- One sheet of a motor's rotor core, which carries the flux and holds the winding.
- Datum: shaft axis, one tooth at 15°.
- Magnets: 24 mm bore, two poles of 130°, 0.29 mWb each; the core is 30 mm long.
- Shaft: 3.175 mm journals must pass through; the core is pressed onto a knurl of 3.28 mm. The slender shaft must not bend.
- Winding: twelve equal slots, each with 320 wires of 0.10 mm inside 0.2 mm film, wound through the slot's mouth.
- End insulators: three 0.9 mm pegs, 1.2 mm long, at radius 3.6 and 15°, 135° and 255°.
- Speed to 15,600 rpm, so the flux reverses at 260 Hz; stall torque 0.183 N m.
- 30 million sheets a year, handled as finished cores.

At 260 Hz the core must be thin sheet: M400-50A, 0.5 mm, stamped in a carbide die. Handling 30 million loose sheets is out of the question, so three half-sheared interlocks, 0.25 mm high, join each sheet to the next in the die. If every sheet had them, each core would lock to the next one as well. The die therefore has a second stroke for the first of every 60 sheets, which pierces the three interlocks through as 1 mm holes; there the cores part. It must be the first, since the pegs point down in the die, toward the core before. The second sheet's pegs still grip in its holes. The program builds this sheet as `first_lamination` and the other 59 as `result`.

The 23 mm outside leaves a 0.5 mm air gap. The teeth are 1.5 mm wide all the way down. About 4.3 teeth share a pole, so they carry 0.29 mWb / (4.3 × 1.5 × 30 mm²) = 1.5 T. Each slot then has about 14 mm² for film and wire, with a 1.4 mm mouth for winding.

A full round bore would press too hard for a slender shaft. Three lands, 0.8 mm wide on a 3.2 mm circle, do the gripping, and the bore is relieved to 3.6 mm between them. Three 1 mm holes take the insulators' pegs.

The model, in FreeCAD:

```python
"""Lamination."""

import math
import FreeCAD as App
import Part
from FreeCAD import Vector

PRESS_BORE = 3.2
GRIPS, GRIP_W, RELIEF_D, GRIP_ROOT = 3, 0.8, 3.6, 0.1  # the pack's bore bites with narrow lands only, so that pressing it on doesn't bend the shaft
ROTOR_D = 23
LAMINATION_T = 0.5
LOCKS, LOCK_R, LOCK_D, LOCK_H = 3, 3.6, 1, 0.25  # half-sheared interlocks; between them, as many holes for the insulators' pegs
SLOTS, TOOTH_W, SLOT_ROOT, SLOT_TOP, SLOT_MOUTH, SLOT_CORNER = 12, 1.5, 0.65, 10.4, 1.4, 0.25
SLOT_PITCH = 360 / SLOTS
LOCK_ANGLE = 180 / LOCKS
HALF_SLOT = math.radians(SLOT_PITCH / 2)
SLOT_ROOT_X = (TOOTH_W / 2 + SLOT_ROOT) / math.sin(HALF_SLOT)


def polar(shape, count, start=0):
    """Copies of a shape, evenly spaced around the z axis."""
    return [shape.rotated(Vector(0, 0, 0), Vector(0, 0, 1), start + i * 360 / count) for i in range(count)]


def upright_edges(shape):
    """The edges that run through the sheet's thickness."""
    return [e for e in shape.Edges if abs(e.CenterOfMass.z - LAMINATION_T / 2) < 1e-6]


def slot_room(inset, top):
    """One slot along +x between parallel teeth, so far inside the iron, from its round root up to x = top."""
    r = SLOT_ROOT - inset
    x, y = SLOT_ROOT_X - r * math.sin(HALF_SLOT), r * math.cos(HALF_SLOT)
    wide = y + (top - x) * math.tan(HALF_SLOT)
    sides = Part.makePolygon([Vector(x, -y, 0), Vector(top, -wide, 0), Vector(top, wide, 0), Vector(x, y, 0)])
    root = Part.Arc(Vector(x, y, 0), Vector(SLOT_ROOT_X - r, 0, 0), Vector(x, -y, 0)).toShape()
    return Part.Face(Part.Wire(sides.Edges + [root]))


def star(d):
    """The armature's section: twelve teeth with their tips."""
    slot = slot_room(0, SLOT_TOP).extrude(Vector(0, 0, LAMINATION_T))
    mouth = Part.makeBox(d - SLOT_TOP, SLOT_MOUTH, LAMINATION_T, Vector(SLOT_TOP, -SLOT_MOUTH / 2, 0))
    slot = slot.fuse(mouth).removeSplitter()
    corners = [e for e in upright_edges(slot) if abs(e.CenterOfMass.x - SLOT_TOP) < 1e-6]
    slot = slot.makeFillet(SLOT_CORNER, corners)
    return Part.makeCylinder(d / 2, LAMINATION_T).cut(polar(slot, SLOTS))


def pack_bore():
    """Three lands, each in line with a peg's hole, and the reliefs between them."""
    z = Vector(0, 0, 1)
    # each cylinder's seam is turned to where the other shapes swallow it
    relief = Part.makeCylinder(RELIEF_D / 2, LAMINATION_T).rotated(Vector(0, 0, 0), z, SLOT_PITCH / 2)
    press = Part.makeCylinder(PRESS_BORE / 2, LAMINATION_T).rotated(Vector(0, 0, 0), z, SLOT_PITCH / 2 + 180 / GRIPS)
    land = Part.makeBox(RELIEF_D, GRIP_W, LAMINATION_T, Vector(0, -GRIP_W / 2, 0))
    bore = relief.cut(polar(land, GRIPS, SLOT_PITCH / 2)).fuse(press).removeSplitter()
    roots = [e for e in upright_edges(bore)
             if abs(math.hypot(e.CenterOfMass.x, e.CenterOfMass.y) - RELIEF_D / 2) < 1e-6]
    return bore.makeFillet(GRIP_ROOT, roots)


def make_lamination(first=False):
    """The first sheet of each core has its interlocks pierced through, so that it doesn't lock to the core before."""
    lamination = star(ROTOR_D).cut(pack_bore())
    hole = Part.makeCylinder(LOCK_D / 2, LAMINATION_T, Vector(LOCK_R, 0, 0))
    lamination = lamination.cut(polar(hole, LOCKS, SLOT_PITCH / 2))
    lock_start = SLOT_PITCH / 2 + LOCK_ANGLE
    if first:
        return lamination.cut(polar(hole, LOCKS, lock_start))
    # each peg points down in the die and sits in the pit of the sheet before, or in the first one's hole
    pit = Part.makeCylinder(LOCK_D / 2, LOCK_H, Vector(LOCK_R, 0, 0))
    peg = Part.makeCylinder(LOCK_D / 2, LOCK_H, Vector(LOCK_R, 0, LAMINATION_T))
    return lamination.cut(polar(pit, LOCKS, lock_start)).fuse(polar(peg, LOCKS, lock_start)).removeSplitter()


first_lamination = make_lamination(first=True)  # one in 60
result = make_lamination()
Part.show(result)
```
